- Backbone of a robot's torso: ties two posts together and carries computer, neck and rear shell.
- Millimetres; x from the middle, z from the floor. Its front face lies on the posts.
- Posts: 20 wide, x ±70; M5 at z 540 and 706.
- Rear shell: M4 at (±46, 552) and (±46, 684). A blow on the stop button loads each with up to 40 N, square to the plate.
- Neck bracket: forks 14 wide, straddling 2 mm of metal, M4 at (±46, 738); its plate is at z 750.
- Computer: 100 × 72, centre z 620, holes 4 from its edges, on M3 standoffs.
- Press-in M4 nuts need 5.4 holes, standoffs 4.2.
- Cable grommet: 30 hole at (0, 688).
- Snap-in sockets, 5.8 high: 8.6 wide at (38, 703) and (46, 573), 11.6 at (38, 717), 14.6 at (−46, 573).
- Shell inside: x ±90.
- Quantity: 2,000 a year.

Everything bolts to one plane, so the plate stays flat: 2 mm 5052-H32, laser-cut, with no bends. The forks ask for 2 mm, and the press-in nuts and standoffs hold in it, so no threads are cut.

The worst load is 40 N at a rear-shell screw, 24 mm inboard of the post's axis. Spread over 40 mm of plate, that gives 40 × 24 / (40 × 2² / 6) = 36 MPa, which this alloy takes easily.

The outline is 168 mm wide, enough to cover both posts. It ends at z 718 at the sides. Two tabs, 18 mm wide, rise to z 750 for the neck's forks, and the edge between them drops to z 730. Two rounded windows, 60 × 36 and 70 × 44 mm, lie between the fixings on the middle line. The cable sockets snap into rectangular holes from the same laser cut, so each harness ends at a fixed place.

The part in build123d (millimetres):

```python
"""Torso plate."""

from build123d import *

SIDES = (1, -1)  # the robot's left, then its right
GAP = 0.2
CLEAR = {2.9: 3.6, 3: 3.4, 3.5: 4, 4: 4.5, 5: 5.5, 8: 8.4}
SHEET = 2
BOARD_EDGE = 4
STANDOFF_D = 4.2
LEG_X = 70
TUBE = 20
PLATE_BOLTS = (540, 706)
CLINCH_HOLE = {3: 4.2, 4: 5.4}
PLATE_HALF, PLATE_FROM, PLATE_NOTCH, TAB_FROM, TAB_TO, TAB_SCREW_Z = 84, 526, 730, 37, 55, 738
PLATE_WINDOWS = [(0, 556, 60, 36), (0, 620, 70, 44)]  # x, z, wide, high
PLATE_GROMMET, GROMMET_Z = (24, 30, 37, 2.2), 688  # bore, hole, flange and its thickness
COMPUTER = (100, 72)
COMPUTER_Z = 620
BACK_SCREW_X, BACK_SCREW_Z = 46, (552, 684)
HARNESS = {"eyes": (38, 703, 2), "belly": (46, 573, 2), "servo": (38, 717, 3), "stop": (-46, 573, 4)}  # the legs' harnesses end in sockets in the torso plate: x, z, poles
POLE_PITCH = 3
PANEL_SOCKET = (2.4, 5.6, 17)
NECK_PLATE_Z = 750


def corners(size, at=(0, 0)):
    """The screw holes of a circuit board."""
    return [(at[0] + a * (size[0] / 2 - BOARD_EDGE), at[1] + b * (size[1] / 2 - BOARD_EDGE)) for a in SIDES for b in SIDES]


PLATE_Y, TAB_SCREW_X = TUBE / 2 + SHEET, (TAB_FROM + TAB_TO) / 2
PLATE_SIDE = [(0, PLATE_FROM), (PLATE_HALF, PLATE_FROM), (PLATE_HALF, PLATE_NOTCH - 12), (TAB_TO, PLATE_NOTCH - 12), (TAB_TO, NECK_PLATE_Z), (TAB_FROM, NECK_PLATE_Z), (TAB_FROM, PLATE_NOTCH), (0, PLATE_NOTCH)]
BACK_SCREWS = [(s * BACK_SCREW_X, z) for z in BACK_SCREW_Z for s in SIDES]
TAB_SCREWS = [(s * TAB_SCREW_X, TAB_SCREW_Z) for s in SIDES]
PLATE_HOLES = [([(s * LEG_X, z) for z in PLATE_BOLTS for s in SIDES], CLEAR[5]), (BACK_SCREWS + TAB_SCREWS, CLINCH_HOLE[4]), (corners(COMPUTER, (0, COMPUTER_Z)), STANDOFF_D),
               ([(0, GROMMET_Z)], PLATE_GROMMET[1])]

with BuildPart() as plate:
    with BuildSketch(Plane.XZ.offset(-PLATE_Y)):
        Polygon(*PLATE_SIDE, align=None)
        mirror(about=Plane.YZ)
        for x, z, wide, high in PLATE_WINDOWS:
            with Locations((x, z)):
                RectangleRounded(wide, high, 6, mode=Mode.SUBTRACT)
        for x, z, poles in HARNESS.values():
            with Locations((x, z)):
                Rectangle(poles * POLE_PITCH + PANEL_SOCKET[0] + GAP, PANEL_SOCKET[1] + GAP, mode=Mode.SUBTRACT)
        for spots, d in PLATE_HOLES:
            with Locations(*spots):
                Circle(d / 2, mode=Mode.SUBTRACT)
    extrude(amount=SHEET)

result = plate.part
```
